Each powered joint of a leg exoskeleton needs a piece that passes the gearbox's torque to the leg link: 131 N m peak, reversing. Heights are along the joint's axis from the output bearing's lower face.

- Bearing inner ring: bore 50 mm, 0 to 13.
- Lip seal for a 55 mm shaft: −1.5 to −5.5.
- Link: face at −6.5, pilot bore 28 mm and 4 deep, eight 5.5 mm holes on a 40 mm circle.
- Steel clamp disc from 13 up, then the gear cup's boss from 16.2 to 21.5. Both centre on 20 mm and have eight 4.5 mm holes on a 30 mm circle. A 0.15 mm friction shim (0.5) lies under each.
- Input shaft's end bearing: 16 mm outside, 5 high, top at 21.5, on a wave washer 0.5 high.
- Sensor spindle: 3 mm, on the axis, foot at 6.

We need 240 a year.

Friction has to carry the torque at both ends. Above, eight M4 screws at 4 kN give 8 × 4000 × 0.5 × 0.015 = 240 N m. Below, eight M5 at 7 kN without a shim (0.15) give 168 N m. Both exceed 131.

The two rings of threads overlap in height, so I turn one by 22.5 degrees, which leaves 3.9 mm between them. 7075-T6 suits such short, highly loaded threads.

The piece is turned. Bearing seat, seal track, 20 mm spigot and the 16 mm bore come from one chucking, so they run true to each other; the link's face follows.

The 50 mm seat ends at 12.75. With its shim that is 0.1 below the bearing's top, so the clamp disc springs down and grips the inner ring. A 20 mm recess from the link's side removes weight and leaves 3.5 mm under the spindle's hole.

The part in OpenSCAD (millimetres):

```openscad
// Output hub.

$fn = 96;
eps = 0.01;

PITCH_M4 = 0.7;
PITCH_M5 = 0.8;
LEAD = 0.5;  // lead-in chamfer
PILOT_PLAY = 0.04;
SLIP = 0.02;
GLUE_GAP = 0.05;
B688 = [8, 16, 5];
OUTPUT_FACE = -6.5;
ROLLER_BORE = 50;
ROLLER_W = 13;
SEAL_BORE = 55;
LINK_PILOT = 28;
LINK_PCD = 40;
BOSS_BORE = 20;
BOSS_PCD = 30;
BOSS_TOP = 21.5;
SHIM_T = 0.15;  // diamond friction shims: the flexspline's eight screws carry 240 N m over them
SPINDLE_D = 3;
SPINDLE_FOOT = 6;

function toward(a, b, distance) = a + distance * (b - a) / norm(b - a);

// The points [radius, z] of a turned profile, given as [diameter, z] or [diameter, z, chamfer].
function chamfered(profile) =
    let (n = len(profile), corners = [for (p = profile) [p[0] / 2, p[1]]])
    [for (k = [0 : n - 1])
        each len(profile[k]) > 2
            ? [toward(corners[k], corners[(k + n - 1) % n], profile[k][2]),
               toward(corners[k], corners[(k + 1) % n], profile[k][2])]
            : [corners[k]]];

// Revolves a turned profile about Z.
module turn(profile) {
    rotate_extrude($fn = 192) polygon(chamfered(profile));
}

module ring(pcd, count, start = 0) {
    for (k = [0 : count - 1])
        rotate([0, 0, start + 360 * k / count]) translate([pcd / 2, 0, 0]) children();
}

// A blind tapped hole, going up from the origin.
module tap(d, pitch, depth) {
    translate([0, 0, -eps]) {
        cylinder(d = d, h = depth + eps);
        cylinder(d = d - pitch, h = depth + 2 * pitch + eps);
    }
}

// A flat-bottomed hole with a countersink, going up from the origin.
module flat(d, depth, sink) {
    translate([0, 0, -eps]) {
        cylinder(d = d, h = depth + eps);
        cylinder(d = sink, h = eps);
    }
    cylinder(d1 = sink, d2 = d, h = (sink - d) / 2);
}

HUB_TOP = ROLLER_W - SHIM_T - 0.1;
HUB_SEAT = BOSS_TOP - B688[2] - 0.5;  // its wave washer is flat after 0.3, which limits the wave generator's float
HUB_RECESS = [20, 12];  // diameter, depth
OUTPUT_HUB = [
    [0, OUTPUT_FACE - 3 + HUB_RECESS[1]],
    [HUB_RECESS[0], OUTPUT_FACE - 3 + HUB_RECESS[1]],
    [HUB_RECESS[0], OUTPUT_FACE - 3],
    [LINK_PILOT - PILOT_PLAY, OUTPUT_FACE - 3, LEAD],
    [LINK_PILOT - PILOT_PLAY, OUTPUT_FACE],
    [SEAL_BORE, OUTPUT_FACE, LEAD],
    [SEAL_BORE, 0, LEAD],
    [ROLLER_BORE, 0],
    [ROLLER_BORE, HUB_TOP, LEAD],
    [BOSS_BORE - SLIP, HUB_TOP],
    [BOSS_BORE - SLIP, BOSS_TOP, 0.3],
    [B688[1], BOSS_TOP, 0.3],
    [B688[1], HUB_SEAT],
    [12, HUB_SEAT],
    [12, HUB_SEAT - 1],
    [0, HUB_SEAT - 1]
];

module hub_holes() {
    // link screws
    translate([0, 0, OUTPUT_FACE]) ring(LINK_PCD, 8, 22.5) tap(5, PITCH_M5, 11);
    // cup screws
    translate([0, 0, HUB_TOP]) ring(BOSS_PCD, 8) mirror([0, 0, 1]) tap(4, PITCH_M4, 11);
    // spindle
    translate([0, 0, HUB_SEAT - 1]) mirror([0, 0, 1])
        flat(SPINDLE_D + GLUE_GAP, HUB_SEAT - 1 - SPINDLE_FOOT, SPINDLE_D + 2 * LEAD);
}

difference() {
    turn(OUTPUT_HUB);
    hub_holes();
}
```
